Design the hub of a drive wheel for an indoor vehicle; 30,000 are needed a year. Distances run outward along the axle from the face of its outer bearing. The hub pushes against that bearing's inner ring, which is 33.6 mm across. The axle is 25 mm in diameter, ends at 53 mm, and carries an 8 by 7 mm parallel key, 36 mm long, centred at 25 mm and standing 3 mm out of it. An end screw with a washer 32 mm across and 4 mm thick clamps the hub at 55 mm. Up to 4 mm the bearing's housing surrounds the hub with a 45 mm opening. A rubber tyre is bonded to a rim 140 mm in diameter that runs from 10 to 60 mm. The wheel carries 1.8 kN and a peak torque of 75 N m.

The key decides the material. At 75 N m it presses with 75 / 0.0125 = 6 kN on 3 by 28 mm of hub, or 71 MPa. Grey iron bears that, casts cheaply in sand and turns easily, and 30,000 a year don't call for anything finer.

The casting is a boss, a 14 mm web in the middle of the rim, and a rim about 8 mm thick, parted in the middle of the web so that both sides draft away from it. The web stays rough; bore, rim and end faces are turned.

Toward the bearing the boss becomes a 40 mm nose, 2.5 mm clear of the housing all round. Its last millimetre steps down to a 30 mm land, so that it touches only the inner ring and not the seal. The keyway is broached right through and opens across this land. At the outer end a 34 mm pocket, 5 mm deep, sinks the washer below the rim's face, and the axle stops 2 mm short, so the screw really clamps the hub.

The part in FreeCAD (millimetres):

```python
"""Wheel hub. Z runs outward along the axle, and the outer bearing's face, from which the brief measures, lies at Z = 72 (HUB_FROM)."""

import FreeCAD as App
import Part
from FreeCAD import Vector

WHEEL_D, WHEEL_W, TRACK, TREAD = 180, 50, 530, 20
WASHER_SINK = 5
WASHER_POCKET = 34
GEARBOX_Y = 158
BEARING_BORE = 25
BEARING_W = 15
BEARINGS_AT = (4.2, 57)
HUB_FROM = BEARINGS_AT[1] + BEARING_W
WHEEL_MID = TRACK / 2 - GEARBOX_Y
HUB_TO = WHEEL_MID + WHEEL_W / 2 - WASHER_SINK
COLLAR_D = 30
HUB_KEY = (8, 7, 36, 4)


def turned(profile):
    """A profile of (radius, height) revolved about Z."""
    points = [Vector(-r, 0, z) for r, z in profile]
    face = Part.Face(Part.makePolygon(points + points[:1]))
    solid = face.revolve(Vector(0, 0, 0), Vector(0, 0, 1), 360)
    if solid.Volume < 0:
        solid.reverse()
    return solid


def keyway_top(key, bore):
    return bore / 2 + key[1] - key[3] + 0.3


def span(size, middle=0):
    return middle - size / 2, middle + size / 2


RIM_R, RIM, NOSE_R, LAND_R = WHEEL_D / 2 - TREAD, span(WHEEL_W, WHEEL_MID), 20, COLLAR_D / 2
HUB_NOSE = [(LAND_R, HUB_FROM), (LAND_R, HUB_FROM + 1), (NOSE_R, HUB_FROM + 1), (NOSE_R, RIM[0])]  # the land bears on the bearing's inner ring, and the keyway opens through it


def hub_casting():
    """Boss, web and rim, parted in the middle of the web."""
    (z0, z1), (w0, w1) = span(WHEEL_W + 4, WHEEL_MID), span(14, WHEEL_MID)
    casting = turned([(0, HUB_FROM - 2), (22, HUB_FROM - 2), (23, w0), (RIM_R - 9, w0), (RIM_R - 8, z0), (RIM_R + 2, z0), (RIM_R + 3, WHEEL_MID),
                      (RIM_R + 2, z1), (RIM_R - 8, z1), (RIM_R - 9, w1), (23, w1), (22, z1), (0, z1)])
    web_edges = [e for e in casting.Edges
                 if isinstance(e.Curve, Part.Circle) and min(abs(e.Curve.Center.z - w) for w in (w0, w1)) < 1e-4]
    return casting.makeFillet(4, web_edges)


bore_r = BEARING_BORE / 2
hub = hub_casting().common(
    turned([(bore_r, HUB_FROM + 0.5), (bore_r + 0.5, HUB_FROM), *HUB_NOSE, (RIM_R, RIM[0]), (RIM_R, RIM[1]), (bore_r, RIM[1])]))
hub = hub.cut(Part.makeCylinder(WASHER_POCKET / 2, RIM[1] - HUB_TO, Vector(0, 0, HUB_TO)))
hub = hub.cut(Part.makeBox(keyway_top(HUB_KEY, BEARING_BORE), HUB_KEY[0], RIM[1] - HUB_FROM, Vector(0, -HUB_KEY[0] / 2, HUB_FROM)))

result = hub.removeSplitter()
Part.show(result)
```
